A slender vacuum bellows needs its fixed end joined, leak-tight, to the end of a tube. With z = 0 at the bellows' end plane and z pointing away from it, the bellows ends in a 0.07 mm diaphragm, 20 mm outside and 10.5 mm inside. The tube surrounds the bellows, and its rim stands at z = 2, 24 mm outside and 22 mm in the bore. A coated 9.95 mm rod slides through the middle, with room air around it. At z = 4 lies the face of a press-fitted bush that could creep out when the valve is baked at 200 °C, and this part should stop it. The hole around everything is 25 mm. Yearly need: 1,000.

Two very different welds meet here, one to a foil and one to a tube, so the part is a small stepped ring turned from 316L.

Toward the bellows it has a 20 mm lip only 0.25 mm thick, freed by a groove 1.25 mm wide down to 17 mm diameter. The thin lip melts evenly with the diaphragm.

Toward the tube, a 21.95 mm spigot, 0.5 mm long, centres the ring in the 22 mm bore. Its shoulder at z = 2 rests on the rim, and the 24 mm outside is flush with the tube, so the seam can be welded from outside and still clears the 25 mm hole.

The bore matches the bellows at 10.5 mm and leaves the rod about 0.3 mm a side. The ring ends at z = 3.5, half a millimetre from the bush: close enough to keep it in its seat, without touching it in normal use.

CAD program (OpenSCAD, mm):

```openscad
// Bellows collar.

$fn = 96;

RUN = 0.05;
BELLOWS_D = 20;
BELLOWS_BORE = 10.5;
// a weld lip for the bellows' end diaphragm
LIP_T = 0.25;
LIP_GAP = 1.25;
LIP_ROOT = 17;
TUBE_BORE = 22;
COLLAR_D = 24;
COLLAR_SEAT = 2;
COLLAR_L = 3.5;
COLLAR = [
    [BELLOWS_D / 2, 0],
    [BELLOWS_D / 2, LIP_T + LIP_GAP],
    [(TUBE_BORE - RUN) / 2, LIP_T + LIP_GAP],
    [(TUBE_BORE - RUN) / 2, COLLAR_SEAT],
    [COLLAR_D / 2, COLLAR_SEAT],
    [COLLAR_D / 2, COLLAR_L]
];
LIP_GROOVES = [[LIP_T + LIP_GAP / 2, LIP_GAP, LIP_ROOT]];  // z, width, root diameter


// A half section, less its grooves, revolved about z.
module turned(outline, grooves = []) {
    rotate_extrude()
        difference() {
            polygon(outline);
            for (g = grooves)
                translate([g[2] / 2, g[0] - g[1] / 2])
                    square([g[2], g[1]]);
        }
}


turned(
    concat([[BELLOWS_BORE / 2, 0]], COLLAR, [[BELLOWS_BORE / 2, COLLAR_L]]),
    grooves = LIP_GROOVES
);
```
